Each finger of a robot gripper hangs on a pair of crank plates, and a sliding rack has to swing them. You are designing the toothed piece between the plates.

From the pivot axis: the rack's pitch line is 14.8 mm away, with module 0.8 teeth at 20°. In the middle position one rack tooth stands level with the pivot. The pivot is a fixed 5 mm pin. The plates are 7 mm apart and carry two pressed-in 3 mm pins, 7 mm to either side of the pivot, on a line square to the rack's travel. The cranks swing 28° outward and 19° inward from there.

The rack may push with 384 N when one finger takes the whole load. It is made of bronze, and everything is greased. We use 400 of these a year, and play at the fingers should be small.

The rack fixes the pitch circle at 29.6 mm, so module 0.8 gives 37 teeth. The odd number is handy: with a tooth on the line of the pins at one side, a gap lies on the other, just where the rack's tooth stands in the middle position. But the wheel also slides onto its pins turned by half a turn, and then the crank stands half a tooth off, 360 / 37 / 2 = 4.9°. A 1 mm punch mark on one face shows the right way round: it lies on the line of the pins, 12 mm from the pivot, at the gap that goes toward the rack.

The swing of 47° uses only a few teeth. I keep the full ring all the same, because a hob cuts it all round in one setting, and a sector would need extra milling.

The wheel fills the 7 mm between the plates. One tooth under 384 N then sees about 384 / (7 × 0.8 × 0.39) = 176 MPa. C45 bears that without hardening, and runs well on bronze.

The bore and both pin holes have 0.03 mm of play. The pins are tight in the plates and slide into the wheel, so the crank goes together without a press on the teeth.

The model, in CadQuery:

```python
"""Crank wheel."""

import math
import cadquery as cq

WHEEL_W = 7
CRANK_PIN = 5
WHEEL_PIN = 3
WHEEL_PIN_CIRCLE = 14
PIN_FREE = 0.03
WHEEL_MODULE = 0.8
WHEEL_TEETH = 37
PRESSURE_ANGLE, BACKLASH = 20, 0.06
PUNCH_MARK, PUNCH_MARK_X = 1, -12  # width, and place on the line of the pins, at the gap that goes toward the rack


def gear_section(teeth, size):
    """Involute teeth of a hobbed wheel, seen along its axis; a tooth lies on x."""
    pitch, angle = teeth * size / 2, math.radians(PRESSURE_ANGLE)
    base, tip, root = pitch * math.cos(angle), pitch + size, pitch - 1.25 * size

    def half(r):
        a = math.acos(min(base / r, 1))
        return math.pi / 2 / teeth - BACKLASH / 2 / pitch + math.tan(angle) - angle - math.tan(a) + a

    radii = [root + (tip - root) * j / 4 for j in range(5)]
    section = cq.Workplane("XY")
    for k in range(teeth):
        a = 2 * math.pi * k / teeth
        rise, fall = (
            [(r * math.cos(a + way * half(r)), r * math.sin(a + way * half(r))) for r in radii]
            for way in (-1, 1)
        )
        section = section.lineTo(*rise[0]) if k else section.moveTo(*rise[0])
        section = (
            section.spline(rise[1:], includeCurrent=True)
            .lineTo(*fall[-1])
            .spline(fall[-2::-1], includeCurrent=True)
        )
    return section.close()


wheel = (
    gear_section(WHEEL_TEETH, WHEEL_MODULE)
    .extrude(WHEEL_W / 2, both=True)
    .faces(">Z")
    .workplane(origin=(0, 0, 0))
    .hole(CRANK_PIN + PIN_FREE)
    .pushPoints([(WHEEL_PIN_CIRCLE / 2, 0), (-WHEEL_PIN_CIRCLE / 2, 0)])
    .hole(WHEEL_PIN + PIN_FREE)
)

punch = cq.Solid.makeCone(
    0, PUNCH_MARK, PUNCH_MARK, pnt=cq.Vector(PUNCH_MARK_X, 0, WHEEL_W / 2 - PUNCH_MARK / 2)
)
wheel = wheel.cut(cq.Workplane(obj=punch))  # its lower half is the mark

result = wheel
```
